- Anchor for the quick clamp that holds a hand plane's cutter. The clamp's cap hooks under its head and pulls on it.
- Datum: the iron face that supports the cutter, with a hole tapped 7.14 mm × 1.058 mm (9/32-24), 12 mm deep.
- The cutter, with a slot 11.1 mm wide, must lift off over the head.
- The cap's seat is 16.3 mm above the datum, in a recess 11 mm wide. Its keyhole is 12 mm round at one end and 7.5 mm wide at the other.
- Pull: 825 N in use, 3,300 N when the clamp is forced.
- The user sets the grip by fractions of a turn with a plain screwdriver.
- In sight and handled, in damp shops. 8,000 a year.

Three openings bound the head. It must pass the 11.1 mm slot, sit in the 11 mm recess and still hold on the 7.5 mm end of the keyhole. At 10.5 mm it clears the slot by 0.3 mm a side and the recess by 0.25 mm, and overlaps the keyhole by 1.5 mm.

The shank is 26 mm long. With the seat at 16.3 mm, 9.7 mm are in the iron, well over one diameter, and 2.3 mm of tapped depth remain for setting the grip. The fine thread helps there, as a tenth of a turn is only 0.1 mm.

The forced pull of 3,300 N on a thread root of 27 mm² makes 123 MPa, so cold-heading steel is enough. The screw is headed, slotted, thread rolled and nickel plated against rust. The head is 3.2 mm high, its upper half domed, with a slot 1.2 mm wide and 1.6 mm deep.

CAD program (CadQuery, mm):

```python
"""Cap screw, head up.

z = 0 is the underside of the head, on the cap's seat, 16.3 mm above the brief's datum.
"""

import math

import cadquery as cq

STUD_D = 7.14
CAP_SCREW = (STUD_D, 26, 10.5, 3.2, 1.6, 1.2, 1.6)


def driver_slot(top, width, depth):
    return cq.Workplane("XY", origin=(0, 0, top - depth)).box(
        30, width, 2 * depth, centered=(True, True, False)
    )


def slotted_screw(d, length, head_d, head_h, dome, slot_w, slot_depth):
    dome_r = ((head_d / 2) ** 2 + dome**2) / (2 * dome)
    mid_x = head_d / 4
    mid_z = head_h - dome_r + math.sqrt(dome_r**2 - mid_x**2)
    screw = (
        cq.Workplane("XZ")
        .moveTo(0, -length)
        .lineTo(d / 2, -length)
        .lineTo(d / 2, 0)
        .lineTo(head_d / 2, 0)
        .lineTo(head_d / 2, head_h - dome)
        .threePointArc((mid_x, mid_z), (0, head_h))
        .close()
        .revolve(360, (0, 0, 0), (0, 1, 0))
    )
    return screw.cut(driver_slot(head_h, slot_w, slot_depth))


result = slotted_screw(*CAP_SCREW)
```
